Two of these close the AAA wells in a controller's back, so 200,000 a year. The customer insists on a tool to open them.

Datum: well centre on the back face, z inward. The well is 22.2 x 49. Round it lies a seat 1.4 deep, reaching x = ±12.85 and y = −26.25 to 28.25, with a tongue-shaped bay 8.3 wide on to y = 35.55. There is a 1.7 pilot hole at y = 30.2. At the −y end a notch 4.4 wide and 3.0 deep leads over the 1.6 mm back skin, where 2.4 mm of height is free.

Two cells of 11.5 g lie side by side, axes at x = ±5.45, lowest points at z = 1.85. Allow 100 g in a drop, so 23 N outward. Nothing may stand proud of the back.

One screw is enough if the other end hooks in. I give the door a 4 mm wide toe that slides over the back skin. The seat is longer than the door by 2 mm, so the door drops in, slides toward the toe and is screwed down at y = 30.2. The hole is countersunk to keep the head flush.

It is ABS, injection moulded, 1.4 thick to fill the seat. In a drop, toe and screw each take about 11.5 N over a 57 mm span. The middle sees 23 x 57 / 8 = 164 N mm on 8.3 mm³, or 20 MPa. The toe, 1.15 thick, sees about 14 MPa at its root. ABS carries both.

Two ribs 0.4 high run under the cells and end 0.05 short of them, so the cells can't drop away from their contacts.

The part in FreeCAD (millimetres):

```python
"""Cell door."""

import FreeCAD as App
import Part
from FreeCAD import Vector

CLEAR = 2.4
SKIN = 1.6
AAA_D = 10.3
AAA_PITCH = 10.9
AAA_Z = 7
WELL = (22.2, 49)
DOOR_T = 1.4
DOOR_RIM = 1.6
DOOR_TAB = 8
DOOR_SCREW_Y = 30.2
TOE_W = 4


def plate(points, z0, z1, corner):
    """A polygon from z0 to z1, with rounded corners."""
    outline = Part.makePolygon([Vector(x, y, z0) for x, y in points + points[:1]])
    solid = Part.Face(outline).extrude(Vector(0, 0, z1 - z0))
    upright = [e for e in solid.Edges if e.BoundBox.ZLength > (z1 - z0) / 2]
    return solid.makeFillet(corner, upright)


def across(points, x0, x1):
    """A profile of (y, z) points, from x0 to x1."""
    section = Part.makePolygon([Vector(x0, y, z) for y, z in points + points[:1]])
    return Part.Face(section).extrude(Vector(x1 - x0, 0, 0))


def door_outline():
    x, y, tab = WELL[0] / 2 + DOOR_RIM, WELL[1] / 2 + DOOR_RIM, DOOR_TAB / 2
    end = DOOR_SCREW_Y + 3.2
    return [(-x, -y), (x, -y), (x, y), (tab, y), (tab, end), (-tab, end), (-tab, y), (-x, y)]


def make_cell_door():
    end = -WELL[1] / 2 - DOOR_RIM
    door = plate(door_outline(), 0, DOOR_T, corner=0.8)
    toe = across([(end + 1.4, DOOR_T), (end + 1.4, SKIN + 1.2), (end - 1.6, SKIN + 1.2), (end - 1.6, SKIN + 0.3), (end - 1.1, SKIN + 0.05), (end, SKIN + 0.05), (end, DOOR_T)], -TOE_W / 2, TOE_W / 2)
    rib_h = AAA_Z - AAA_D / 2 - 0.05 - DOOR_T
    ribs = [Part.makeBox(1, 32, rib_h, Vector(x - 0.5, -16, DOOR_T)) for x in (-AAA_PITCH / 2, AAA_PITCH / 2)]
    door = door.multiFuse([toe] + ribs).removeSplitter()

    door = door.cut(Part.makeCone(2.1, CLEAR / 2, 0.9, Vector(0, DOOR_SCREW_Y, 0)))
    door = door.cut(Part.makeCylinder(CLEAR / 2, DOOR_T - 0.9, Vector(0, DOOR_SCREW_Y, 0.9)))
    return door


result = make_cell_door()
Part.show(result)
```
